- Passes the force of a contact spring into the pull rod of a circuit-breaker pole.
- Datum: the flat foot of the pull rod, 32 mm across and 27 mm over two flats, with a steel insert of 20 mm in its middle; the rest is epoxy.
- A 12 mm stem is screwed up into that insert. Its shoulder, 16 mm across, comes to rest 10 mm below the foot.
- The spring surrounds the stem: 33 mm outside, 20 mm inside, wire 6.5 mm, closed ends. With the breaker closed its lower end is 70 mm below the foot, and it must then be 64 mm long.
- Force: 160 N/mm x 12.5 mm = 2,000 N, with a blow at each closing.
- The spring may not rub on the stem.
- In a dry, sheltered bore, -40 to +40 °C.
- Yearly need: 1,800.

A stepped washer does this job: the stem's shoulder clamps it against the rod, and the spring pushes on its rim. It is turned from C45 bar, tumbled and zinc-plated.

The flange is 6 mm thick, which is what remains of 70 mm when the spring takes 64. The spring pushes at a mean diameter of 26.5 mm, 3.25 mm outside the steel insert. Even if the epoxy gave no support, the flange would see 2,000 x 3.25 / 377 mm³ = 17 N/mm² at the insert's edge. At 32 mm across it covers nearly the whole end coil.

Below the flange a spigot of 19.5 mm enters the spring and centres it, clear of the stem. It is 4 mm long: with the flange that fills the 10 mm above the shoulder, and as it is shorter than the wire is thick, it touches only the end coil. The bore of 12.2 mm slips over the stem.

CAD program (CadQuery, mm):

```python
"""Spring seat. z = 0 is the face that the spring pushes on; the foot of the pull rod is at z = 6, and the spigot points down."""

import cadquery as cq

PLUNGER_D = 32
SEAT_T = 6
SEAT_SPIGOT_D = 19.5
SEAT_SPIGOT_L = 4
SEAT_BORE = 12.2
EDGE = 0.5

# Both ends are chamfered.
seat = (
    cq.Workplane("XY")
    .circle(PLUNGER_D / 2)
    .extrude(SEAT_T)
    .faces(">Z")
    .edges()
    .chamfer(EDGE)
    .faces("<Z")
    .workplane()
    .circle(SEAT_SPIGOT_D / 2)
    .extrude(SEAT_SPIGOT_L)
    .faces("<Z")
    .edges()
    .chamfer(EDGE)
    .faces("<Z")
    .workplane()
    .hole(SEAT_BORE)
)

result = seat
```
